The left pivot of a robot wrist. It carries the wrist in the forearm, and the shaft that drives the tool's roll turns inside it.

z = 0 is the wrist's left face, outward positive.
- Wrist: Ø49 bore with grease behind it; six M3 threads on a 56 mm circle, from 50° in steps of 52°.
- Forearm: lip seal 50 × 62 × 5 at z = 7 to 12, then a 6810 bearing (50 × 65 × 7) to z = 19.
- Shaft: two 6900 bearings (10 × 22 × 6) at z = -3 to 3 and 9.5 to 15.5. A wave spring, 1.5 mm high when fitted, bears on the outer one's inward face. The shaft's belt pulley, Ø39.3 at its inner end, reaches in to z = 18.

The wrist is already in place when this part goes in, through the seal's empty Ø62 seat. Radial load is up to 600 N in normal running. Coolant reaches the seal. 1,000 a year.

Everything has to pass a 62 mm hole, so the flange is Ø61.6. It is 3.5 mm thick, and the low screw heads on it end before the seal begins at z = 7.

Seal and bearing share one ground Ø50 journal, from the flange to z = 19. Stainless 420, turned, hardened and ground, resists both the lip and the coolant. The journal is a sliding fit, so the wrist's drive side alone sets its sideways position.

Inside, the two small bearings slide in from opposite ends up to a rib of 17 mm bore. The rib runs from z = 3 to 8. The inner bearing stands against one side; the other side leaves exactly 1.5 mm for the spring, which takes the play out of the pair. Beyond the outer bearing the bore opens to 45 mm for the last 3.5 mm, which clears the pulley by 2.8 mm all round, with 2.5 mm of wall left. An O-ring groove in the short pilot keeps the grease in.

CAD program (CadQuery, mm):

```python
"""Trunnion."""

import cadquery as cq

FORE_Y = 50
WRIST_LEFT = 31
CLEAR = {3: 3.4}
SLIDE = 0.04
BEARING_FIT = 0.01
O_RING_GROOVE, O_RING_WIDTH = 0.75, 1.5  # for a cord of 1
WRIST_BEARING = (50, 65, 7)
SHAFT_BEARING = (10, 22, 6)
J5_SEAL = (50, 62, 5)
MITRE_ROOM = 49
PAIR_Y = 28
PAIR_GAP = 6.5
SPRING_ROOM = 1.5

GRIP = 3.5
EDGE = 0.3
GROOVE_Z = -1.3

PAIR_END = PAIR_Y + 2 * SHAFT_BEARING[2] + PAIR_GAP
START_Z = PAIR_Y - WRIST_LEFT
RIB_Z = PAIR_Y + SHAFT_BEARING[2] - WRIST_LEFT
PAIR_Z, TRUNNION_L, RIB_END = PAIR_END - WRIST_LEFT, FORE_Y - WRIST_LEFT, RIB_Z + PAIR_GAP - SPRING_ROOM

pilot_r = (MITRE_ROOM - SLIDE) / 2
flange_r = (J5_SEAL[1] - 0.4) / 2
wrist_r = WRIST_BEARING[0] / 2 - BEARING_FIT
groove_r = MITRE_ROOM / 2 - O_RING_GROOVE
seat_r = (SHAFT_BEARING[1] + BEARING_FIT) / 2
rib_r = (SHAFT_BEARING[1] - 5) / 2
room_r = 45 / 2

# Points (radius, z) along the steps
outside = [
    (pilot_r - EDGE, START_Z),
    (pilot_r, START_Z + EDGE),
    (pilot_r, GROOVE_Z - O_RING_WIDTH / 2),
    (groove_r, GROOVE_Z - O_RING_WIDTH / 2),
    (groove_r, GROOVE_Z + O_RING_WIDTH / 2),
    (pilot_r, GROOVE_Z + O_RING_WIDTH / 2),
    (pilot_r, 0),
    (flange_r - EDGE, 0),
    (flange_r, EDGE),
    (flange_r, GRIP - EDGE),
    (flange_r - EDGE, GRIP),
    (wrist_r, GRIP),
    (wrist_r, TRUNNION_L - EDGE),
    (wrist_r - EDGE, TRUNNION_L),
]
inside = [
    (seat_r + EDGE, START_Z),
    (seat_r, START_Z + EDGE),
    (seat_r, RIB_Z),
    (rib_r + EDGE, RIB_Z),
    (rib_r, RIB_Z + EDGE),
    (rib_r, RIB_END - EDGE),
    (rib_r + EDGE, RIB_END),
    (seat_r, RIB_END),
    (seat_r, PAIR_Z - EDGE),
    (seat_r + EDGE, PAIR_Z),
    (room_r, PAIR_Z),
    (room_r, TRUNNION_L - EDGE),
    (room_r + EDGE, TRUNNION_L),
]

piece = (
    cq.Workplane("XZ")
    .polyline([*outside, *reversed(inside)])
    .close()
    .revolve(360, (0, 0), (0, 1))
)

# Clearance holes, drilled from the head's side
screws = (
    cq.Workplane("XY", origin=(0, 0, GRIP))
    .polarArray(56 / 2, 50, 5 * 52, 6)
    .circle(CLEAR[3] / 2)
    .extrude(-GRIP - 0.3)
)

result = piece.cut(screws)
```
